- The part closes the face of a sidewalk delivery robot. Two LED eyes shine through it, and what lies behind should stay unseen.
- Datum: the middle of the opening in the nose cover, on the cover's inner face.
- The opening is 390 mm wide and 240 mm high, with 40 mm corner radii.
- The inner face is straight from top to bottom, leans back 4° and curves sideways at a radius of 997 mm. It keeps that curve out to 203 mm each side, then turns the corner.
- The eyes sit behind it, 72 mm left and right.
- A flush camera with an M16 barrel is clamped to it, 85 mm above the datum.
- Outdoors, -20 to 40 °C, sun, hosed down (IP66).
- 200 a year.

Light has to pass and stones will hit it, so the window is tinted polycarbonate, 2 mm thick. It lies behind the opening and is bonded to the cover's inner face.

The outline is 406 × 256 mm, which leaves an 8 mm land all round. That is about 97 cm² of bond, without a break, and it is the water seal as well. Half the width is 203 mm, so the window ends right where the nose begins to turn its corner. It therefore needs only one radius, 997 mm on its outer face.

The blank is cut flat on a router, because a laser would char polycarbonate this thick, and bent hot over a form. Bent cold, it would keep trying to straighten and would pull on the bond for life.

The camera's hole is 16.5 mm, 0.5 mm over its thread, so the barrel drops in and its nut clamps the sheet.

The part in CadQuery (millimetres):

```python
"""Face window, where it stands in the robot. The origin is on the ground, midway between the wheels; x runs to the rear and z up.
The brief's datum lies at (-441.8, 0, 487.8)."""

import math
import cadquery as cq

WALL, DRAFT = 3, 3  # of the formed covers
HALF_W, SKIRT_Z, ROOF_Z = 268, 285, 650
NOSE_R, NOSE_CORNER_R = 1000, 80  # in plan
NOSE_X = -459
LEAN = 4  # of the face and the front seam
FRONT_SEAM_X = -343
WINDOW_W, WINDOW_H, WINDOW_R, WINDOW_Z = 390, 240, 40, 488
WINDOW_T, WINDOW_LAND = 2, 8
CAMERA_HOLE = 16.5
FACE_CAMERA_Z = 573


def tan(degrees):
    return math.tan(math.radians(degrees))


def sin(degrees):
    return math.sin(math.radians(degrees))


def cos(degrees):
    return math.cos(math.radians(degrees))


def face_x(z):
    """Where the middle of the leaning face lies at height z."""
    return NOSE_X + (z - SKIRT_Z) * tan(LEAN)


def nose_plan(z, inset, depth=170):
    """Plan of the nose at height z, moved inward by inset. It has the body's full width at the seam."""
    radius, half_w, seam = NOSE_R - inset, HALF_W - inset, FRONT_SEAM_X - NOSE_X
    sag = radius - math.sqrt(radius ** 2 - half_w ** 2)
    narrow, wide = (half_w + (x - seam) * tan(DRAFT) for x in (inset + sag, depth))
    apex, root = face_x(z) + inset, face_x(z) + depth
    edge = apex + radius - math.sqrt(radius ** 2 - narrow ** 2)
    outline = (
        cq.Workplane("XY", origin=(0, 0, z))
        .moveTo(edge, narrow)
        .threePointArc((apex, 0), (edge, -narrow))
        .lineTo(root, -wide)
        .lineTo(root, wide)
        .close()
        .val()
    )
    plan = cq.Face.makeFromWires(outline)
    corners = [v for v in plan.Vertices() if abs(v.X - edge) < 0.1]
    return plan.fillet2D(NOSE_CORNER_R - inset, corners)


FACE_UP, FACE_OUT = cq.Vector(sin(LEAN), 0, cos(LEAN)), cq.Vector(-cos(LEAN), 0, sin(LEAN))


def on_face(x, y, z):
    """A plane through that point which looks the way the face does."""
    return cq.Plane(origin=(x, y, z), xDir=(0, -1, 0), normal=FACE_OUT)


WINDOW_PLANE = on_face(face_x(WINDOW_Z), 0, WINDOW_Z)


def window_prism(grow):
    """The window's outline grown all round, drawn through the nose."""
    outline = (
        cq.Sketch()
        .rect(WINDOW_W + 2 * grow, WINDOW_H + 2 * grow)
        .vertices()
        .fillet(WINDOW_R + grow)
    )
    return cq.Workplane(WINDOW_PLANE).placeSketch(outline).extrude(50, both=True)


def window_form(inset):
    """The leaning prism whose front is the face, moved inward by inset."""
    form = cq.Solid.extrudeLinear(nose_plan(SKIRT_Z, inset), FACE_UP * (ROOF_Z - SKIRT_Z))
    return cq.Workplane(obj=form)


FACE_CAMERA = on_face(face_x(FACE_CAMERA_Z) + WALL, 0, FACE_CAMERA_Z)

camera_hole = (
    cq.Workplane(FACE_CAMERA)
    .workplane(offset=1)
    .circle(CAMERA_HOLE / 2)
    .extrude(-(WINDOW_T + 2))
)

window = (
    window_form(WALL)
    .cut(window_form(WALL + WINDOW_T))
    .intersect(window_prism(WINDOW_LAND))
    .cut(camera_hole)
)

result = window
```
